This nut clamps a pump's drive head to its valve block and is undone by hand for cleaning. Heights count from the block's top face, on the pump's axis.

Interfaces:
- Block: outside thread M34 × 1.5 from −5.5 to 0 mm. Its 40 mm body begins at −8.
- Drive frame: a flange 32 mm across stands on the block and ends at +3.5. Above it the frame is at most 29.5 mm across. The nut goes on over the frame from above.
- Housing: begins at +6.7 and must not be touched.

Loads and use:
- The piston's thrust tries to lift the frame with 84 N when the motor stalls.
- Wet gloves; splashes of reagent; wiping with ethanol.
- The nut should not stand out beyond the block.

Quantity: 3,000 a year.

Clamping a flange from above calls for a nut with an inward lip. The lip's hole is 29.8 mm, just enough to pass the frame, and leaves a ring about 1 mm wide on the flange. That ring has 102 mm², so the stall load presses with 84 / 102 = 0.8 MPa, little for PP. The lip is 2.5 mm thick.

The nut reaches from −7 to +6 mm. That leaves 1 mm to the block's body, so it always clamps the flange before it bottoms, and 0.7 mm to the housing.

It is injection moulded in PP, which resists the splashes. The 34 mm bore for the thread lies along the mould's pull, so a turning core can unscrew from it.

The outside is at most 39.7 mm, within the block's 40 mm. For wet gloves, 24 grooves about 2 mm wide are sunk 0.7 mm into it. They stop short of the top and leave a plain rim.

CAD program (build123d, mm):

```python
"""Union nut. z = 0 is its foot, 7 mm below the block's top face; UNION_Z and FLOOR_Z are the heights of these two over the bench."""

from build123d import *

UNION_Z = 286
FLOOR_Z = 293
UNION_D = 34
FLANGE_T = 3.5
SLEEVE_CLEAR_R = 14.9
CUT = Mode.SUBTRACT


def turned(*profile):
    """A solid of revolution about z."""
    with BuildPart() as p:
        with BuildSketch(Plane.XZ):
            Polygon(*profile, align=None)
        revolve(axis=Axis.Z)
    return p.part


lip, top, band = FLOOR_Z + FLANGE_T - UNION_Z, 13, 11.3
with BuildPart() as p:
    add(turned((UNION_D / 2, 0), (19.7, 0), (19.85, band), (19.8, top - 0.5), (19.3, top), (SLEEVE_CLEAR_R, top), (SLEEVE_CLEAR_R, lip), (UNION_D / 2, lip)))
    with BuildSketch():
        with PolarLocations(20, 24, start_angle=7.5):
            Rectangle(2, 2.2)
    extrude(amount=band, taper=0.8, mode=CUT)

result = p.part
```
